Upper shell of a drone's folding arm; a leg cover closes it from below. Datum: hinge axis x = y = 0, x to the motor, +y tailward when open, ground z = 0.
- Motor at x = 59: face z = 47, leaning 2° outboard; base 19 mm, three M2 on a 12 mm circle; 25 mm can from 2 mm above the face. Thrust 1.4 N.
- Hinge: lower ear z = 42.5, eye top z = 56, 2.5 mm pin. A fixed 7.2 mm ring enters 1.6 mm from above.
- Inside the eye: 6.2 mm spring, 30 N, 5 mm long; above it a 7.05 mm cam with 1.5 mm keys, 9 mm across, 64.25° from x toward +y.
- Frame stop: y = -6, to x = 6.9.
- Leg cover: rim z = 43.6 at the hinge, 34.8 at the motor; 1.7 mm screws at (13, 0), (33.5, 0), (52.5, -8), (58, 10.6).
- Lights: 5.4 mm band at x = 26; pod lenses 11.2 x 8.2 and 5.6 x 8.2.
- Six thin leads swing 111.5° with the arm.
- 60,000 a year.

Thrust tries to tip the arm off its hinge, so the eye decides the shape. A 6 mm sleeve carries the spring's reaction straight to the lower ear. Its foot is 2.9 mm in radius. About the foot's inboard edge, thrust tips with 1.4 x 62 = 87 N·mm and the spring resists with 30 x 2.9 = 87; the arm's weight gives the margin.

The shell is moulded in PC-ABS, open below.

- Side walls are 1.1 mm and the roof 1.0 mm. The floor under the motor is 1.6 mm and leans with it, in a well 20.3 mm wide at the floor.
- The eye's bore is 7.45 mm wide and 8.7 mm deep, with slots for the cam's keys.
- Behind the face that meets the stop the plastic is 2.3 mm thick.
- A 140° gate in the eye's wall lets the leads swing round the sleeve.
- Behind the light band the wall steps inward, so the recess does not thin it.
- Bosses with 1.3 mm pilots take the cover's screws.
- Three slots pierce the roof before the motor.

CAD program (FreeCAD, mm):

```python
"""Front left arm."""

from math import atan2, copysign, cos, hypot, radians, sin, tan

import FreeCAD as App
import Part
from FreeCAD import Vector

SIDES = (1, -1)
WALL = 0.9
DRAFT, FINE_DRAFT = 1.0, 0.8
BOSS = 3.6
PILOT = 1.3
M2_CLEAR = 2.2
CAN_D = 25
CAN_FOOT = 2
MOTOR_PCD, MOTOR_HOLE_ANGLES = 12, (0, 120, 240)  # 3 x M2
MOTOR_WELL_D, MOTOR_FLOOR = 21, 1.6
LEAD_HOLE_X, LEAD_HOLE_D = -7.6, 4

# An arm lies along its own x from the hinge to the motor, at its true height.
FRONT_LENGTH = 59
EYE_R, EYE_H, ARM_EDGE, ARM_SIDE = 6, 13.4, 1.2, 1.1
ARM_ROOF = 1
MOTOR_Z = 47  # middle of the motor's mounting face
SWEEP = -30  # from outboard, toward the tail
LEAN = (2, 0)  # of the motor: outboard, forward
EYE_TOP = 56
# corners of one side: x, y, radius
PLAN = ((-EYE_R, EYE_R, EYE_R), (38, EYE_R, 22), (FRONT_LENGTH - 2, 15, 4), (FRONT_LENGTH + 12.3, 10.8, 3), (FRONT_LENGTH + 15.2, 4.5, 3))
# x, z, radius
TOP = ((-20, 56, 0), (14, 56, 100), (32, 55.1, 25), (50, 46.5, 20), (85, 46.2, 0))
SEAM = ((-20, 43.6, 0), (10, 43.6, 60), (33, 42.2, 40), (55, 34.8, 12), (85, 34.8, 0))
# x, y, height of the seam there
SCREWS = ((13, 0, 43.4), (33.5, 0, 41.8), (FRONT_LENGTH - 6.5, -8, 35.7), (FRONT_LENGTH - 1, 10.6, 34.8))
LIGHT = 26  # x of the light in the arm's top

BAND_W = 5.4
BAND_FOOT = 44
POD_LENS_Z, FRONT_LENS, SIDE_LENS = 40.1, (11.2, 8.2, 2.6), (5.6, 8.2, 1.6)  # width, height, corner
LIGHT_BOARD = (9, 5.6, 0.8)
LIGHT_WINDOW = (4.4, 4)
LIGHT_SETBACK = 3.7  # from a pod's face to its board
ARM_VENTS, ARM_VENT = (38.4, 40.6, 42.8), (1.1, 4.6)
FOLD = 111.5
LOBES = 2
PIN_RUN = 2.7
EYE_SLEEVE_D = 6
EAR_GAP = 0.1
CAM_KEY = (1.5, 4.5)
EYE_BORE = 7.45
LOBE_ANGLE = (360 / LOBES - FOLD) / 2  # from the middle of a notch, at either stop
SPRING_POCKET = 8.7
WIRE_GATE, GATE_POST = (55, 195), (6.4, 1.4)  # where the leads leave the eye, in degrees from the arm; the round end of the wall there: radius, diameter
EAR_TOP = -EYE_H - EAR_GAP
FAR = 200


def frame(origin, x_dir, z_dir):
    return App.Placement(origin, App.Rotation(x_dir, z_dir.cross(x_dir), z_dir, "ZXY"))


def offset(plane, distance):
    return plane * App.Placement(Vector(0, 0, distance), App.Rotation())


XY = App.Placement()
XZ = frame(Vector(0, 0, 0), Vector(1, 0, 0), Vector(0, -1, 0))  # u is x, v is z


def polar(r, angle):
    return r * cos(radians(angle)), r * sin(radians(angle))


def rectangle(width, length, radius=0, at=(0, 0)):
    return [(at[0] + a * width / 2, at[1] + b * length / 2, radius) for a, b in ((-1, -1), (1, -1), (1, 1), (-1, 1))]


def between(x0, x1, y0, y1, radius=0):
    return rectangle(abs(x1 - x0), abs(y1 - y0), radius, ((x0 + x1) / 2, (y0 + y1) / 2))


def outline(corners, grow=0.0, plane=XY):
    """A wire through corners (u, v, radius), grown by the same amount all round."""
    corners = list(corners)
    if sum(a[0] * b[1] - b[0] * a[1] for a, b in zip(corners, [*corners[1:], corners[0]])) < 0:
        corners = corners[::-1]
    points, bends, edges = [Vector(c[0], c[1], 0) for c in corners], [], []
    for k, point in enumerate(points):
        come = (point - points[k - 1]).normalize()
        go = (points[(k + 1) % len(points)] - point).normalize()
        turn = atan2(come.cross(go).z, come.dot(go))
        tip = point + Vector(come.y + go.y, -come.x - go.x, 0) * (grow / (1 + come.dot(go)))
        radius = corners[k][2] and max(corners[k][2] + copysign(1, turn) * grow, 0.2)
        run = radius * tan(abs(turn) / 2)
        bends.append((tip - come * run, tip + (go - come).normalize() * (radius / cos(turn / 2) - radius), tip + go * run))
    if (bends[0][0] - bends[-1][2]).Length < 1e-6:  # the two corners of a round end are one arc
        last = bends.pop()
        bends[0] = (last[0], last[2], bends[0][2])
    for bend, following in zip(bends, [*bends[1:], bends[0]]):
        start, middle, end = (plane.multVec(p) for p in bend)
        after = plane.multVec(following[0])
        if (end - start).Length > 1e-6:
            edges.append(Part.Arc(start, middle, end).toShape())
        if (after - end).Length > 1e-6:
            edges.append(Part.LineSegment(end, after).toShape())
    return Part.Wire(edges)


def block(corners, root, tip, grow=0.0, draft=DRAFT, plane=XY):
    """An outline extruded from root to tip, narrowing by its draft."""
    ends = (root, grow), (tip, grow - abs(tip - root) * tan(radians(draft)))
    return Part.makeLoft([outline(corners, g, offset(plane, z)) for z, g in ends], True, True)


def boss(at, diameter, root, tip, draft=FINE_DRAFT, plane=XY, turn=0):
    """A round post from root to tip, narrowing by its draft, turned about its own axis."""
    height, radius = abs(tip - root), diameter / 2
    if draft:
        end = radius - height * tan(radians(draft))
        low, high = (radius, end) if tip > root else (end, radius)
        shape = Part.makeCone(low, high, height)
    else:
        shape = Part.makeCylinder(radius, height)
    shape.Placement = plane * App.Placement(Vector(at[0], at[1], min(root, tip)), App.Rotation(Vector(0, 0, 1), turn))
    return shape


def post(at, diameter, root, tip):
    """A screw boss that has that diameter at its tip."""
    return boss(at, diameter + 2 * abs(tip - root) * tan(radians(FINE_DRAFT)), root, tip)


def hole(at, diameter, mouth, floor, draft=0.0):
    return boss(at, diameter, mouth, floor, draft)


def across(profile, grow=0.0):
    """A side view, extruded right across the part."""
    face = Part.Face(outline(profile, grow, offset(XZ, FAR)))
    return face.extrude(Vector(0, 2 * FAR, 0))


def under(line):
    return [*line, (line[-1][0], -FAR, 0), (line[0][0], -FAR, 0)]


def arm_plan():
    return [(x, -y, r) for x, y, r in PLAN] + list(PLAN[::-1])


def motor_seat():
    """The motor's mounting face, in the arm's coordinates."""
    outboard, forward = (tan(radians(a)) for a in LEAN)
    axis = App.Rotation(Vector(0, 0, 1), -SWEEP).multVec(Vector(outboard, -forward, 1)).normalize()
    return frame(Vector(FRONT_LENGTH, 0, MOTOR_Z), Vector(axis.z, 0, -axis.x), axis)


def pod_face(end):
    """The front or the end face of a front pod, at its lens: z points out."""
    a, b = (Vector(x, -y, 0) for x, y, _ in PLAN[2:4])
    if end:
        a, b = (Vector(PLAN[4][0], y * PLAN[4][1], 0) for y in (-1, 1))
    along = (b - a).normalize()
    out = Vector(along.y, -along.x, 0)
    origin = (a + b) * 0.5 + out * ((SEAM[0][1] - POD_LENS_Z) * tan(radians(DRAFT))) + Vector(0, 0, POD_LENS_Z)
    return frame(origin, along, out)


def top_face(x):
    """The arm's top there."""
    body = across(under(TOP))
    heights = []
    for dx in (-2, 2):
        line = Part.makeLine(Vector(x + dx, 0, 0), Vector(x + dx, 0, FAR))
        heights.append(max(v.Z for v in line.common(body).Vertexes))
    z0, z1 = heights
    return frame(Vector(x, 0, (z0 + z1) / 2), Vector(4, 0, z1 - z0), Vector(z0 - z1, 0, 4))


def cam_angle():
    """Where the cam's keys lie in the eye."""
    return LOBE_ANGLE - SWEEP


def arm_skin(inset=0.0):
    """The outer body of an arm, run on below its seam, or the room inside a wall of that thickness."""
    foot = 30 - inset
    skin = block(arm_plan(), foot, 60, (SEAM[0][1] - foot) * tan(radians(DRAFT)) - inset * ARM_SIDE / WALL)
    skin = skin.common(across(under(TOP), -inset))
    if not inset:
        roof = [f for f in skin.Faces if f.BoundBox.ZMin > 40]
        rim = [e for f in roof for e in f.Edges if sum(any(e.isSame(k) for k in g.Edges) for g in roof) == 1]
        skin = skin.makeFillet(ARM_EDGE, rim)
    return skin


def wire_gate(reach):
    return [(0, 0, 0), *[(*polar(reach, WIRE_GATE[0] + k * (WIRE_GATE[1] - WIRE_GATE[0]) / 2), 0) for k in range(3)]]


def band_room():
    """The recess of the light band, round the top and both sides of a front arm."""
    room = block(rectangle(BAND_W, 4 * EYE_R, 0, (LIGHT, 0)), BAND_FOOT, 60, 0, -0.6)
    return room.cut(arm_skin(WALL))


seat, light = motor_seat(), top_face(LIGHT)
eye_seam, pocket_floor = SEAM[0][1], EYE_TOP - SPRING_POCKET

# rises to the can
collar = boss((0, 0), CAN_D + 7.2, -6.4, CAN_FOOT - 0.5, 26, seat)
collar = collar.common(block(arm_plan(), 40, 60, -0.45, 1.5))
shell = arm_skin().fuse(collar).removeSplitter()

room = arm_skin(WALL).common(across(under(TOP), -ARM_ROOF))
room = room.cut(boss((0, 0), MOTOR_WELL_D + 6, 5, -MOTOR_FLOOR, 20, seat, -90))
room = room.fuse(boss((0, 0), MOTOR_WELL_D + 0.6, -MOTOR_FLOOR - 4, -MOTOR_FLOOR, 17, seat)).removeSplitter()  # the room follows the leaning floor
room = room.cut(boss((0, 0), 2 * EYE_R, EYE_TOP, pocket_floor - WALL, turn=180))
room = room.cut(block(between(-0.6, 7.8, -EYE_R - 1, -3.5), EYE_TOP, eye_seam - 1, draft=FINE_DRAFT))  # backs the face that meets the stop
room = room.cut(block(between(0, 5.4, 2.4, EYE_R + 1), EYE_TOP, pocket_floor - WALL + 0.1, draft=FINE_DRAFT))  # fills the notch between the eye and the other wall
room = room.cut(block(between(-0.6, 0.8, -EYE_R, 0), pocket_floor, eye_seam - 1, draft=FINE_DRAFT))
room = room.cut(block(rectangle(LIGHT_BOARD[0] + 0.4, 4 * EYE_R), 0, -2 * WALL, draft=20, plane=light))
for face in SIDES:  # the walls are thicker behind the band
    room = room.cut(block(rectangle(BAND_W + 2 * WALL + 0.6, 5, 0, (LIGHT, face * (EYE_R + 0.05))), EYE_TOP, 40, draft=FINE_DRAFT))
lens = pod_face(False)
stand = frame(Vector(lens.Base.x, lens.Base.y, 0), lens.Rotation.multVec(Vector(1, 0, 0)), Vector(0, 0, 1))
room = room.cut(block(between(-2, 2, LIGHT_SETBACK + LIGHT_BOARD[2], LIGHT_SETBACK + LIGHT_BOARD[2] + 1.2), MOTOR_Z, POD_LENS_Z - 2.6, 0.1, FINE_DRAFT, stand))
for x, y, z in SCREWS:
    room = room.cut(post((x, y), BOSS, EYE_TOP, z + 1.6))

shell = shell.cut(room)
shell = shell.cut(across(under(SEAM)))
shell = shell.fuse(boss((0, 0), EYE_SLEEVE_D, pocket_floor, EYE_TOP + EAR_TOP)).removeSplitter()  # stands on the lower ear, so that the spring's force passes the cover by
shell = shell.cut(boss((0, 0), MOTOR_WELL_D, 4, 0, hypot(*LEAN) + 3, seat))  # the well that the motor's base stands in
shell = shell.cut(hole((0, 0), EYE_BORE, EYE_TOP, pocket_floor, FINE_DRAFT))
keys = App.Placement(Vector(0, 0, 0), App.Rotation(Vector(0, 0, 1), cam_angle()))
shell = shell.cut(block(rectangle(2 * CAM_KEY[1] + 0.5, CAM_KEY[0] + 0.3), EYE_TOP, pocket_floor + 3.4, draft=FINE_DRAFT, plane=keys))
gate = block(wire_gate(2 * EYE_R), eye_seam - 1, pocket_floor - WALL - 0.05, draft=0)
gate = gate.cut(hole((0, 0), EYE_SLEEVE_D + 2, 30, 60))
shell = shell.cut(gate)
shell = shell.fuse(boss(polar(GATE_POST[0], WIRE_GATE[0]), GATE_POST[1], pocket_floor - WALL / 2, eye_seam)).removeSplitter()
shell = shell.cut(hole((0, 0), PIN_RUN, EYE_TOP + EAR_TOP, EYE_TOP))
for x, y, z in SCREWS:
    shell = shell.cut(hole((x, y), PILOT, z + 1.6, z + 5.9))
for at, d in [(polar(MOTOR_PCD / 2, a), M2_CLEAR + 0.035 * hypot(*LEAN)) for a in MOTOR_HOLE_ANGLES] + [((0, 0), 4.4), ((LEAD_HOLE_X, 0), LEAD_HOLE_D)]:
    p = seat.multVec(Vector(at[0], at[1], -MOTOR_FLOOR / 2))
    shell = shell.cut(hole((p.x, p.y), d, p.z + 1.6, p.z - 1.6))
window_x = light.multVec(Vector(0, 0, -WALL)).x
shell = shell.cut(block(rectangle(*LIGHT_WINDOW, 0.6, (window_x, 0)), light.Base.z + 2, light.Base.z - 3.5, draft=0))
shell = shell.cut(band_room())
for end, (width, height, corner) in enumerate((FRONT_LENS, SIDE_LENS)):
    shell = shell.cut(block(rectangle(width, height, corner), 2, -ARM_SIDE - 0.4, 0.06, 0, pod_face(end)))
slide = Part.Face(outline(rectangle(*FRONT_LENS), 0.06, offset(lens, -ARM_SIDE - 0.1)))
shell = shell.cut(slide.extrude(Vector(0, -3, 0)))  # the slide's way out
for x in ARM_VENTS:
    shell = shell.cut(block(rectangle(*ARM_VENT, 0.5, (x, 0)), 55, 47, draft=0))

result = shell.removeSplitter()
Part.show(result)
```
